When a power module slides into its metal bay, this part must connect the module's steel cover to the bay's roof, which ends up 0.3 to 0.8 mm above the cover's face. The cover is 0.8 mm thick and has four windows, 6 wide and 12.6 long, centred 4.7 and 13.1 mm either side of the middle; 11.6 mm behind the windows' centres, two collars of 3.8 mm diameter point down from its underside, 7.7 mm either side of the middle, to be flared to 4.7 mm under the part. The bay's edge arrives from the rear and leaves the same way, nothing may snag, and 200,000 are needed a year.

Four contacts from one strip mean one piece to place. I stamp it from hard-rolled 301 stainless, 0.15 thick: a plate of 33 x 8 lies under the cover, with two 4.0 holes over the collars, and four fingers 4.6 wide rise through the windows with 0.7 to spare on each side.

Each finger climbs at about 22 degrees from the rear, so the arriving bay edge rides up it. Past the crest it dips again, and its tip ends inside the window's thickness, where withdrawal cannot catch it.

The crest stands 1.4 above the cover. At the widest gap it is pressed down 0.6. With 7.6 mm from plate to crest a finger alone has about 1.7 N/mm, or 0.6 mm per newton. But the plate is held only by the collars' flares, which begin 1.65 behind its front edge, and it bends there too, by at least 0.27 mm per newton. That leaves 1.2 N/mm at most, so each finger gives up to 0.7 N. At the narrowest gap, 1.1 of travel gives up to 1.3 N and 560 MPa at the finger's root, which is why the strip must be hard. The bends have a 1.2 radius, eight thicknesses.

The part in FreeCAD (millimetres):

```python
"""Earthing spring."""

import FreeCAD as App
import Part
from FreeCAD import Vector
from math import hypot, tan

T = 0.8  # sheet
SPRING_T = 0.15
SPRING_Y = 61.8
SPRING_PLATE = (31, 8)
FINGERS_X, FINGER_W, FINGER_PROUD = (-13.1, -4.7, 4.7, 13.1), 4.6, 1.4  # drawn free: the bay's roof presses them down
WINDOW_Y = 50.2
EYELETS_X = (-7.7, 7.7)
EYELET_D = 3


def bent(points, t, r, width):
    """Bent strip across x, from its middle line in YZ."""
    points = [Vector(-width / 2, y, z) for y, z in points]
    runs = [(b - a).normalize() for a, b in zip(points, points[1:])]
    edges, starts, ends = [], [], []
    for offset in (t / 2, -t / 2):
        across = Vector(offset, 0, 0)
        last = points[0] + across.cross(runs[0])
        starts.append(last)
        for b, u, v in zip(points[1:], runs, runs[1:]):
            reach = (r + t / 2) * tan(u.getAngle(v) / 2)
            start = b - u * reach + across.cross(u)
            end = b + v * reach + across.cross(v)
            inward = (v - u).normalize()
            centre = b + inward * hypot(r + t / 2, reach)
            middle = centre - inward * (start - centre).Length
            edges.append(Part.LineSegment(last, start).toShape())
            edges.append(Part.Arc(start, middle, end).toShape())
            last = end
        ends.append(points[-1] + across.cross(runs[-1]))
        edges.append(Part.LineSegment(last, ends[-1]).toShape())

    edges.append(Part.LineSegment(*starts).toShape())
    edges.append(Part.LineSegment(*ends).toShape())
    section = Part.Wire(Part.sortEdges(edges)[0])
    return Part.Face(section).extrude(Vector(width, 0, 0))


z, front = -SPRING_T / 2, -SPRING_PLATE[1] / 2
crest = WINDOW_Y - SPRING_Y
finger = [(front + 0.5, z), (crest + 5.7, z), (crest, T + FINGER_PROUD), (crest - 5.5, 0.3)]

length = SPRING_PLATE[0] + 2
spring = Part.makeBox(length, SPRING_PLATE[1], SPRING_T, Vector(-length / 2, front, -SPRING_T))
spring = spring.makeFillet(1, [e for e in spring.Edges if e.BoundBox.ZLength > SPRING_T / 2])
for x in EYELETS_X:
    spring = spring.cut(Part.makeCylinder((EYELET_D + T + 0.2) / 2, SPRING_T + 2, Vector(x, 0, -SPRING_T - 1)))

strip = bent(finger, SPRING_T, 1.2, FINGER_W)
spring = spring.multiFuse([strip.translated(Vector(x, 0, 0)) for x in FINGERS_X])

result = spring.removeSplitter()
Part.show(result)
```
